- Floor of a small folding quadcopter; it also carries the rear arms. Millimetres: x from the mid-plane, nose −y, z up.
- Underside: z 15.2 from y 4 to the tail at 49.5, rising forward to z 21 at y −38.6.
- Rear arms: pivots (±19.5, 38.3), bore 5.2, roots 12.6 across from z 17.2 to 29, each on a 0.5 washer.
- Forced against a stop, an arm pushes its pivot sideways with 42 N. A hard landing presses the root's inner edge down with 32 N.
- Fixed by 1.4 screws from below: at the pivots into bosses at z 29.1, and at (±11.5, −31) into bosses at z 28.
- Hull above: 33.9 wide outside, 31.9 inside.
- Flow sensor board: holes (±7.2, 14), seat z 20.4, lens 4.4 across looking down at (0, 14), its end at z 15.7.
- Video board: holes (7.5, −22.5), (−7.5, −4.5), seat z 23.5. It runs warm.
- Rear detent spring: holes (±7.6, 24.2), seat z 21.5.
- 200,000 a year.

Putting the rear pivots on the cover lets both arms, their spring and two circuit boards be fitted from above on the open bench. It is one ABS moulding, drawn straight up and down without slides.

The pivots are hollow 5 mm posts, 12.5 mm tall above the washer's seat. Held at the top by the screw, they see about 12 MPa under 42 N. The roots rest on a 1.4 mm rim, while the floor between is thinned to 0.9 mm to save mass.

Thirty-two slots, 3.1 mm wide, cool the video board. They lie in six rows placed between the bosses, so no slot cuts one. Tabs inside the hull guide the cover on, with 0.3 mm free on each side; the screws, with 0.1 mm round them in their holes, keep it from shifting sideways. The sensor's opening flares outward so its edge stays out of view.

The model, in CadQuery:

```python
"""Belly cover."""

import math
import cadquery as cq

SIDES = (1, -1)  # left, right
WALL, DRAFT, PIN_DRAFT, PLAY = 0.9, 0.7, 0.6, 0.1
FAR = 120  # reach of a cut that goes right through
LEAD_IN = 0.4  # chamfer at the tips of the posts
PILOT, CLEARANCE, COUNTERBORE, BOSS, POST = 1.1, 1.6, 3.0, 3.2, 5.0
REAR_PIVOT = (19.5, 38.3)
REAR_TOP = 29
REAR_SPRING = (7.6, 24.2, 21.5)
FLANK = 17.2
TAIL = 49.5
EAR = [(15, 16.5), (21.7, 27.6, 8), (25.9, 34, 6), (25.9, 42.5, 8), (23.7, TAIL - 0.3, 2)]
HULL_WALL = 1.35
BELLY, BELLY_RIM = [(-60, 24), (4, 15.2), (70, 15.2)], 1.4
BELLY_EAR = [(FLANK - 0.25, 24.9), (21.5, 28.3, 6), *EAR[2:]]
BELLY_FLOOR = [(14.5, -36.5, 1), (14.5, 30, 1), (12.5, 35, 1), (12.5, 46.5, 1)]  # thinner than the rim
VENT_W, VENT_PITCH = 3.1, 4.3  # the cooling slots
BELLY_VENTS = [(-30, 11, 4), (-13.5, 13, 6), (4, 12, 6), (20, 4, 6), (30, 7, 5), (40.5, 10, 5)]  # y, length, count
BELLY_SCREW = (11.5, -31, 28)
WIFI_AT = (-13.5, 23.5)
WIFI_SCREWS = [(7.5, -22.5), (-7.5, -4.5)]
FLOW_AT = (14, 20.4)
FLOW_SCREW = 7.2
FLOW_LENS = 4.4


def tan(angle):
    return math.tan(math.radians(angle))


def pair(x, *rest):
    return [(side * x, *rest) for side in SIDES]


def whole(half):
    """A plan from its left half, nose first."""
    return [*half, *[(-c[0], *c[1:]) for c in reversed(half)]]


def outline(corners, z, inset=0):
    """A wire at height z through corners (x, y) or (x, y, radius), drawn smaller by inset."""
    points, arcs = [cq.Vector(c[0], c[1], z) for c in corners], []
    for k, corner in enumerate(corners):
        before = (points[k] - points[k - 1]).normalized()
        after = (points[(k + 1) % len(points)] - points[k]).normalized()
        turn = math.atan2(before.cross(after).z, before.dot(after))
        inward = cq.Vector(-before.y - after.y, before.x + after.x, 0).normalized()
        tip = points[k] + inward * (inset / math.cos(turn / 2))
        if len(corner) > 2:
            radius = max(corner[2] - math.copysign(1, turn) * inset, 0.2)
            run = radius * math.tan(abs(turn) / 2)
            rise = math.copysign(radius * (1 / math.cos(turn / 2) - 1), turn)
            arcs.append((tip - before * run, tip + inward * rise, tip + after * run))
        else:
            arcs.append((tip,))
    edges = []
    for arc, following in zip(arcs, [*arcs[1:], arcs[0]]):
        if len(arc) == 3:
            edges.append(cq.Edge.makeThreePointArc(*arc))
        edges.append(cq.Edge.makeLine(arc[-1], following[0]))
    return cq.Wire.assembleEdges(edges)


def drafted(corners, z0, z1, inset=0, draft=DRAFT):
    """A body with walls that narrow from z0 to z1."""
    wires = [outline(corners, z0, inset), outline(corners, z1, inset + abs(z1 - z0) * tan(draft))]
    return cq.Workplane(obj=cq.Solid.makeLoft(wires, True))


def pin(d, root, tip, draft=PIN_DRAFT):
    """A drafted boss or core pin, d across at its tip."""
    height = tip - root
    return cq.Workplane(obj=cq.Solid.makeCone(d / 2 + height * tan(draft), d / 2, height, cq.Vector(0, 0, root)))


def spigot(d, root, tip):
    """A pin with a chamfer at its tip."""
    return pin(d, root, tip).faces(">Z").edges().chamfer(LEAD_IN)


def bore(d, z0, z1):
    """A straight round hole."""
    return cq.Workplane("XY", origin=(0, 0, z0)).circle(d / 2).extrude(z1 - z0)


def under(line, lift=0):
    """All that lies under a line of the side view."""
    corners = [*[(y, z + lift) for y, z in line], (line[-1][0], -FAR), (line[0][0], -FAR)]
    return cq.Workplane("YZ").polyline(corners).close().extrude(FAR, both=True)


def screw_well(root, top):
    """The counterbore and hole in a hollow post."""
    return pin(COUNTERBORE, root, top - WALL).union(bore(CLEARANCE, top - WALL, top + 1))


rim = [(FLANK - 0.25, -38.6, 1), *BELLY_EAR]
plate = drafted(whole(rim), 24, 14, -0.1, 2).intersect(under(BELLY, BELLY_RIM))

# tabs that guide it into the hull
cover = (
    cq.Workplane("XY", origin=(0, 0, 14))
    .pushPoints([(0, -12), (0, 16)])
    .rect(2 * (FLANK - HULL_WALL) - 0.5 + 0.2, 8 + 0.2)
    .extrude(12, taper=DRAFT)
    .intersect(under(BELLY, BELLY_RIM + 1))
    .union(plate)
)
cover = cover.cut(drafted(whole(BELLY_FLOOR), 27, 14).cut(under(BELLY, WALL)))

for x, y, top in (*pair(*REAR_PIVOT, REAR_TOP + PLAY), *pair(*BELLY_SCREW)):
    cover = cover.union(spigot(POST, 14, top).translate((x, y, 0)))
    cover = cover.cut(screw_well(13, top).translate((x, y, 0)))

for x, y, top in (*pair(*REAR_SPRING), *pair(FLOW_SCREW, *FLOW_AT), *[(x, y, WIFI_AT[1]) for x, y in WIFI_SCREWS]):
    cover = cover.union(pin(BOSS, 14, top).translate((x, y, 0)))
    cover = cover.cut(bore(PILOT, top - 3.8, top).translate((x, y, 0)))

cover = cover.cut(under(BELLY))

for y, length, count in BELLY_VENTS:
    slots = (
        cq.Workplane("XY", origin=(0, y, 14))
        .rarray(VENT_PITCH, 1, count, 1)
        .rect(VENT_W, length)
        .extrude(8)
        .edges("|Z")
        .fillet(1)
    )
    cover = cover.cut(slots)

# the flow sensor looks through here
cover = cover.cut(pin(FLOW_LENS + 0.4, 14, 18, 8).translate((0, FLOW_AT[0], 0)))

result = cover
```
